Between a robot vacuum's suction duct and its blower there is a gap to seal. The duct's flat top has a round opening of 30 mm. The blower sits above it on the same axis, 58 across, with an inlet of 28. Screw bosses hold the two exactly 1.5 mm apart. The blower pulls up to 2,500 Pa and shakes a little; the less of that reaches the duct, the quieter the robot. Air past the seal is dusty but already filtered. 100,000 a year.

A flat foam ring does one of the two jobs: it seals. The foam itself passes on little of the blower's shaking, but it can't keep it from the duct, because the blower is screwed down on hard bosses and they carry it past the foam. To stop it there, the blower would need soft rubber mounts at its screws, and bosses lower by the thickness of the rubber under it, so that the gap stays 1.5; on the present bosses, more than 0.5 of rubber would lift the blower clear of the foam. The ring is die cut from sheet, so it needs no mould.

The foam is 2 thick. In the 1.5 gap it is squeezed by a quarter, enough to follow small unevenness in both plastic faces without pushing the blower off its bosses.

The hole is 30, like the opening in the duct, so no foam hangs in the airstream. The outside is 46. That gives a sealing band 8 wide, which still seals if the ring is laid on a millimetre or two off centre, and it stays well under the blower's 58.

CAD program (CadQuery, mm):

```python
"""Fan gasket."""

import cadquery as cq

FAN_INLET = 30

result = (
    cq.Workplane("XY")
    .circle((FAN_INLET + 16) / 2)
    .circle(FAN_INLET / 2)
    .extrude(2)
)
```
